Under the cutting table, a loose steel roof keeps hot slag off a sliding damper. Design the support for one end of that roof. It must let the roof lift straight off for cleaning and drop back into place by itself.

The support stands on the upright face of a cross member. Take that member's lower edge as z = 0 and the roof's centreline as x = 0; the member is a tube 150 mm high with outside corner radii of 12 mm, so the face is flat from z = 12 to z = 138. Once the member is in the bed, the flat top of a duct lies under it at z = -17. The roof's underside has two 45 degree slopes that would meet at z = 128; the fold there has an inside radius of 3 mm. The eaves are at x = ±139. The roof's end stops 1 mm short of the face.

Allow 100 N on each support, roof and slag together. The bed is later furnace-treated at 600 °C and painted. Volume: 1800 a year.

Two 45 degree edges under a 45 degree roof centre it sideways and carry it, with nothing to unscrew. That makes the support a flat profile, laser-cut from 5 mm S235 and welded flat against the cross member.

Thickness gives the bearing. The roof stops 1 mm short of the face, so 5 mm of plate leaves 4 mm under it; 3 mm plate would leave 2.

The top is cut off level at z = 118, 20 mm wide. The roof's inside fold reaches down to about z = 127, so the point never touches and the roof sits on its slopes alone.

The slopes run out to x = ±109, 30 mm inside the eaves, so slag dripping off the roof misses the support. Below them the plate goes straight down 15 mm to z = 4. That is 8 mm past the flat of the face: the tube's rounded corner falls away there and stands 3 mm off the plate's lower edge. So that long edge takes no plain fillet; the groove behind it is filled with weld from below, and two runs of 30 mm are plenty for 100 N. The duct would leave only 21 mm under the edge, so the support is welded on before the cross member goes into the bed.

The part in FreeCAD (millimetres):

```python
"""Ridge cleat. z is measured from the floor: the cross member's lower edge, z = 0 in the brief, is at z = 490 here, and its face at y = 515."""

import FreeCAD as App
import Part
from FreeCAD import Vector

UPPER_CROSS = (100, 150, 8)
BAY = 1130
BAY_HALF = (BAY - UPPER_CROSS[0]) / 2
DUCT_W = 270
RIDGE_W, RIDGE_EAVES, CLEAT_T = DUCT_W + 8, 479, 5
RIDGE_TOP = RIDGE_EAVES + RIDGE_W / 2


def make_ridge_cleat():
    foot, flat = RIDGE_W / 2 - 30, 10
    outline = [(-foot, RIDGE_TOP - foot - 15), (foot, RIDGE_TOP - foot - 15), (foot, RIDGE_TOP - foot), (flat, RIDGE_TOP - flat),
               (-flat, RIDGE_TOP - flat), (-foot, RIDGE_TOP - foot)]
    points = [Vector(x, BAY_HALF - CLEAT_T, z) for x, z in outline]
    face = Part.Face(Part.makePolygon(points + points[:1]))
    return face.extrude(Vector(0, CLEAT_T, 0))


result = make_ridge_cleat()
Part.show(result)
```
